Design the nut that clamps the front bearings' inner rings on a router spindle's shaft. It faces the cutter, so it is also the first barrier against dust. Positions are measured forward from the front inner ring's face.

- Shaft thread: M25 x 1.5, from 2.4 to 12.5 mm. Spanner flats begin at 13 mm and must stay free.
- Inner ring: 32 mm outside; the clamping face must be square to the thread.
- Fixed retainer around the nut: bore 32.6 mm, outside 48.5 mm, front face at 8 mm.
- Thrust through the nut: 320 N of preload plus a 150 N cutting push, 470 N in all.
- Speed: 24,000 rpm. The assembled spindle's last imbalance is removed here.
- Tool: spanner with two 3 mm pins.

A nut that spins at 24,000 rpm and sets the bearings' squareness is turned from 42CrMo4, with thread and clamping face cut in one chucking. It is then blackened.

At 12.5 mm long it uses all the thread and leaves the flats free. The 32 mm hub runs 0.3 mm a side inside the retainer. In front of it a 46 mm rim covers the gap from 0.5 mm away. Its edge moves at 58 m/s and throws dust outwards, and its front slopes from 38 mm to the full diameter.

Two holes of 3.2 mm, 2.5 mm deep on a 33 mm circle, take the spanner. Removable thread locker keeps the nut from working loose. Four 2 mm holes on a 34 mm circle are for trimming the balance, each drilled as deep as the running spindle needs, but no deeper than 3 mm to the drill's point. They lie just outside the hub, where the rim is only 4 mm thick, and a hole right through would let dust in at the retainer's gap. A spindle that needs more goes back to have its rotor balanced again.

CAD program (CadQuery, mm):

```python
"""Locknut. z = 0 is its front face and z points to the rear, so the inner ring's face is at z = 12.5.

Names in _AT are measured toward the rear from the face of the spindle's front flange.
"""

from math import cos, radians, sin
import cadquery as cq

EDGE = 0.5
FRONT_AT = -9
ER_THREAD = 25
LOCKNUT_AT, LOCKNUT_D, LOCKNUT_FACE, LOCKNUT_RIM = -21.5, 46, 38, 4
LOCKNUT_HUB = 32
LOCKNUT_L = FRONT_AT - LOCKNUT_AT
PIN_D, PIN_DEPTH, PIN_CIRCLE, PIN_ANGLES = 3.2, 2.5, 33, (90, 270)  # for a spanner with pins of 3
TRIM_D, TRIM_DEPTH, TRIM_CIRCLE, TRIM_ANGLES = 2, 1.5, 34, (70, 110, 250, 290)  # drawn alike; each is drilled as deep as the running spindle's trim balance asks, but 3 at most


def ring_of(circle, angles):
    return [(circle / 2 * cos(radians(a)), circle / 2 * sin(radians(a))) for a in angles]


def holes(places, d, depth):
    """Cutters for holes from the front face at z = 0 toward the rear."""
    return cq.Workplane("XY").pushPoints(places).circle(d / 2).extrude(depth)


LOCKNUT_OUT = [(LOCKNUT_FACE, 0), (LOCKNUT_D, LOCKNUT_RIM - 1), (LOCKNUT_D, LOCKNUT_RIM), (LOCKNUT_HUB, LOCKNUT_RIM), (LOCKNUT_HUB, LOCKNUT_L - EDGE), (LOCKNUT_HUB - 1, LOCKNUT_L)]
LOCKNUT_BORE = [(ER_THREAD, LOCKNUT_L), (ER_THREAD, 0)]

locknut = (
    cq.Workplane("XZ")
    .polyline([(d / 2, z) for d, z in LOCKNUT_OUT + LOCKNUT_BORE])
    .close()
    .revolve(360, (0, 0, 0), (0, 1, 0))
    .cut(holes(ring_of(PIN_CIRCLE, PIN_ANGLES), PIN_D, PIN_DEPTH))
    .cut(holes(ring_of(TRIM_CIRCLE, TRIM_ANGLES), TRIM_D, TRIM_DEPTH))
)

result = locknut
```
